Bottom end of an oxy-propane machine torch: it feeds three gases to a screwed-on nozzle. Heights are from the nozzle seat's wide end, upward.

- Nozzle: a 30 degree cone, 17 mm at 0, 15 high. It takes propane at 1.5 to 3.5, preheat oxygen at 5 to 13.5, and cutting oxygen at its top centre. An M22 x 1.5 nut pulls it up from below.
- Gas tubes: three of 6 mm, on a 10 mm radius, 120 degrees apart, ending at 34. They are silver-brazed in. Seen from above, they carry propane, preheat oxygen and cutting oxygen, counterclockwise.
- Barrel: 29 mm bore, slid over from below after brazing; its lower end stops at -12. Three M3 screws at 35, midway between the tubes, pass the nut's torque to it.

Oxygen comes at 5 bar, propane at 0.5; everything is tested at 10 bar. The nozzle reaches 300 °C. The gases must never meet inside this part. 3,000 a year.

Three gases kept apart by a metal cone need a seat that is true to its thread. So the cone, its grooves and the M22 thread are cut in one chucking. Brass C360 turns cleanly and takes silver brazing.

The head runs from -14 to 40 and is 28.95 mm across, a sliding fit in the barrel. Two ring grooves in the seat spread propane and preheat oxygen round the cone, and the bare seat below, between and above them is the seal: three bands, on each of which the nozzle bears over 1.5 mm of height. Cutting oxygen has an 8 mm chamber above the cone.

Each tube sits in a 6.1 mm socket, 0.5 mm deeper than the tube reaches, so a jig can set the length. From there the drillings part. Propane goes straight down, 3 mm wide. Preheat oxygen leans inward by 4 degrees to the upper groove. Cutting oxygen leans by 24 degrees to the central chamber.

Three M3 holes, 6 mm deep, lie between the sockets, where the metal is thickest.

The model, in CadQuery:

```python
"""Torch head, upright. Its z counts from the plate that is cut: the brief's 0, the seat's wide end, is at z = 75."""

from math import cos, radians, sin, tan
import cadquery as cq

RIGHT = (1, 0, 0)
DOWN = (0, 0, -1)

TUBE_CIRCLE = 10
TUBE_D = 6
TUBE_ENDS = (109, 150)
BARREL_BORE = 29
GAS_ANGLES = (210, 330, 90)  # preheat oxygen, cutting oxygen, fuel
SEAT_Z, SEAT_D, SEAT_TAPER = 75, 17, 2 * tan(radians(15))  # three-seat nozzle cone of 30 degrees
HEAD_ENDS = (61, 115)
HEAD_D = BARREL_BORE - 0.05
SEAT_H = 15
TORCH_HEAD = [(28, HEAD_ENDS[0]), (HEAD_D, HEAD_ENDS[0] + 1), (HEAD_D, HEAD_ENDS[1] - 0.5), (28, HEAD_ENDS[1])]
TORCH_HEAD_INSIDE = [(22, HEAD_ENDS[0]), (22, 74.5), (20.4, 74.5), (20.4, SEAT_Z), (SEAT_D, SEAT_Z), (SEAT_D - (SEAT_H + 0.4) * SEAT_TAPER, SEAT_Z + SEAT_H + 0.4),
                     (8, SEAT_Z + SEAT_H + 0.4), (8, 95), (0, 95)]
FUEL_GALLERY = (76.5, 78.5)
HEAD_GROOVES = [(22.5, 72, 74.5), (20.5, *FUEL_GALLERY), (15.2, 83, 85.5)]  # thread relief, fuel, preheat oxygen
HEAD_SCREW_Z = 110
TUBE_FLOAT = 0.5  # under the tubes, so that the jig sets the length
HEAD_PASSAGES = [(4, 3, 28), (24, 2.5, 20), (0, 3, 34.5)]  # slant, diameter, depth


def turn(corners):
    """Revolves a profile of diameters and heights about Z."""
    return cq.Workplane("XZ").polyline([(d / 2, z) for d, z in corners]).close().revolve(360, (0, 0), (0, 1))


def drilling(at, along, d, depth, tap=0, tap_depth=0):
    """A drilled hole with its point; threads are plain, at the major diameter."""
    mouth = [(tap, -0.5), (tap, tap_depth), (d, tap_depth)] if tap else [(d, -0.5)]
    tool = turn([(0, -0.5), *mouth, (d, depth), (0, depth + 0.3 * d)])
    return cq.Workplane(obj=tool.val().moved(cq.Plane(at, normal=along).location))


def tapped(at, along, size, length, pitch):
    """A tapped hole, drilled three pitches deeper than its thread."""
    return drilling(at, along, round(size - pitch + 0.01, 1), length + 3 * pitch, size, length)


head = turn([*TORCH_HEAD, (0, HEAD_ENDS[1]), *reversed(TORCH_HEAD_INSIDE)])

for d, start, end in HEAD_GROOVES:
    head = head.cut(cq.Workplane("XY", origin=(0, 0, start)).circle(d / 2).extrude(end - start))

for angle, (slant, d, depth) in zip(GAS_ANGLES, HEAD_PASSAGES):
    socket = drilling((TUBE_CIRCLE, 0, HEAD_ENDS[1]), DOWN, TUBE_D + 0.1, HEAD_ENDS[1] - TUBE_ENDS[0] + TUBE_FLOAT)
    passage = drilling((TUBE_CIRCLE, 0, 112), (-sin(radians(slant)), 0, -cos(radians(slant))), d, depth)
    screw_hole = tapped((-HEAD_D / 2, 0, HEAD_SCREW_Z), RIGHT, 3, 6, 0.5)
    for hole in (socket, passage, screw_hole):
        head = head.cut(hole.rotate((0, 0, 0), (0, 0, 1), angle))

result = head
```
